Each flip-down door of a hallway shoe cabinet has one pull handle, the only thing that shows on a plain white front.

- It is held from behind by two M4 × 22 mm screws at 96 mm centres, through a 15 mm board.
- Two fingers must fit behind it: 40 mm wide where it is 18 mm deep.
- It may stand out at most 30 mm, since the hall is narrow.
- A person may pull on it with 200 N.
- It is touched daily, sometimes with wet hands, and should have no sharp edges.
- 60,000 a year.

A slim bow with solid ends gives the fingers room and the screws something to bite. It is die cast in zinc, then drilled, tapped, tumbled and chromed; at this volume the die pays for the curved shape.

The bow is 124 mm long and 26 mm high. Its elliptical arch is 87 mm wide at the base, still 45 mm wide at 18 mm deep, and 21.5 mm deep in the middle, where the bow is 4.5 mm thick. Two fingers pull over some 40 mm in the middle. If the bow merely rested on its ends, it would see 200 × (87 / 4 − 40 / 8) / 13 = 258 MPa, above zinc's yield of roughly 220. But each end is screwed down and bears on the door for 14 mm beyond its screw, which keeps it from turning. Taken as a beam with its ends so held, and the whole pull at its midpoint, it sees 200 × 87 / 8 / 13 = 170 MPa, below yield.

The screws enter by 7 mm, so the threads are 8.5 mm deep. The handle widens to 8.5 mm there, leaving over 2 mm of metal each side. A small pocket in each end thins the casting beyond the thread.

The sides taper for the die, and the arch opens toward the door, so no slide is needed. The middle sags slightly, and the edges are rounded.

The model, in FreeCAD:

```python
"""Handle. Stands on z = 0, its screws on the x axis. The bow is slimmest in the middle, and sags there."""

import math

import FreeCAD as App
import Part
from FreeCAD import Vector

HANDLE_CENTRES = 96
HANDLE_THREAD = 4
HANDLE_L = 124
HANDLE_OUT = 26
HANDLE_TIP = 4
HANDLE_ROWS = [(0, -3.5, 5.5), (26, -2.5, 6), (HANDLE_CENTRES / 2, 0, 8.5), (HANDLE_L / 2, 2, 6.5)]  # along, up, width
HANDLE_R, HANDLE_TAPER = 1.5, 0.5
GRIP_L, GRIP_OUT, GRIP_SINK, GRIP_R = 88, 21.5, 3, 1  # the arch for the fingers
POCKET_X, POCKET_Y, POCKET_D, POCKET_DEPTH = 55, 1, 4, 5  # under each foot
TAP_DRILL, TAP_DEPTH, TAP_DRILL_DEPTH = 3.3, 8.5, 10
DRAFT = 1
tapped = True

half, rows = HANDLE_L / 2, [(-x, y, w) for x, y, w in HANDLE_ROWS[:0:-1]] + HANDLE_ROWS


def rounded_side(z, less, side):
    """One long side of the section at height z, with the corner arcs at its right and left ends."""
    r, end = HANDLE_R + 0.5, half - less
    spline = Part.BSplineCurve()
    spline.interpolate(
        [Vector(x * (1 - less / half), y + side * (w / 2 - less), z) for x, y, w in rows]
    )
    curve = spline.toShape()
    first, last = spline.FirstParameter, spline.LastParameter
    # the arc touches the curve where its centre comes to lie r inside the end
    low, high = (first + last) / 2, last
    for _ in range(40):
        middle = (low + high) / 2
        if curve.valueAt(middle).x + side * r * curve.tangentAt(middle).y < end - r:
            low = middle
        else:
            high = middle
    start, stop = curve.valueAt(first + last - high), curve.valueAt(high)
    centre_y = stop.y - side * r * curve.tangentAt(high).x
    arcs = []
    for point, direction in ((stop, 1), (start, -1)):
        centre = Vector(direction * (end - r), centre_y, z)
        tip = Vector(direction * end, centre_y, z)
        bisector = (point - centre) + (tip - centre)
        bisector.normalize()
        arcs.append(Part.Arc(point, centre + bisector * r, tip).toShape())
    right, left = arcs
    return spline.toShape(first + last - high, high), right, left


sections = []
for z, less in ((0, 0), (HANDLE_OUT + 1, HANDLE_TAPER)):
    (lower, lower_right, lower_left), (upper, upper_right, upper_left) = [
        rounded_side(z, less, side) for side in (-1, 1)
    ]
    right_end = Part.LineSegment(lower_right.Vertexes[-1].Point, upper_right.Vertexes[-1].Point).toShape()
    left_end = Part.LineSegment(upper_left.Vertexes[-1].Point, lower_left.Vertexes[-1].Point).toShape()
    sections.append(
        Part.Wire([lower, lower_right, right_end, upper_right, upper, upper_left, left_end, lower_left])
    )
handle = Part.makeLoft(sections, True)

left_tip, right_tip = Vector(-half, -half, HANDLE_TIP), Vector(half, -half, HANDLE_TIP)
bow_arc = Part.Arc(left_tip, Vector(0, -half, HANDLE_OUT), right_tip).toShape()
bow_base = Part.makePolygon([right_tip, Vector(half, -half, 0), Vector(-half, -half, 0), left_tip])
bow = Part.Face(Part.Wire([bow_arc] + bow_base.Edges)).extrude(Vector(0, HANDLE_L, 0))
handle = handle.common(bow)
top = max(handle.Faces, key=lambda face: face.CenterOfMass.z)
handle = handle.makeFillet(HANDLE_R, top.Edges)

# room for the fingers
ellipse = Part.Ellipse(
    Vector(GRIP_L / 2, -half, -GRIP_SINK), Vector(0, -half, GRIP_OUT), Vector(0, -half, -GRIP_SINK)
)
grip = Part.Face(Part.Wire([ellipse.toShape()])).extrude(Vector(0, HANDLE_L, 0))
handle = handle.cut(grip)
grip_edges = [
    edge
    for face in handle.Faces
    if isinstance(face.Surface, Part.SurfaceOfExtrusion)
    for edge in face.Edges
    if isinstance(edge.Curve, Part.BSplineCurve)
]
handle = handle.makeFillet(GRIP_R, grip_edges)

# a pocket cores out each foot
pocket_top_r = POCKET_D / 2 - POCKET_DEPTH * math.tan(math.radians(3 * DRAFT))
for x in (-POCKET_X, POCKET_X):
    handle = handle.cut(Part.makeCone(POCKET_D / 2, pocket_top_r, POCKET_DEPTH, Vector(x, POCKET_Y, 0)))

if tapped:
    for diameter, depth in ((HANDLE_THREAD, TAP_DEPTH), (TAP_DRILL, TAP_DRILL_DEPTH)):
        for x in (-HANDLE_CENTRES / 2, HANDLE_CENTRES / 2):
            handle = handle.cut(Part.makeCylinder(diameter / 2, depth, Vector(x, 0, 0)))

result = handle
Part.show(result)
```
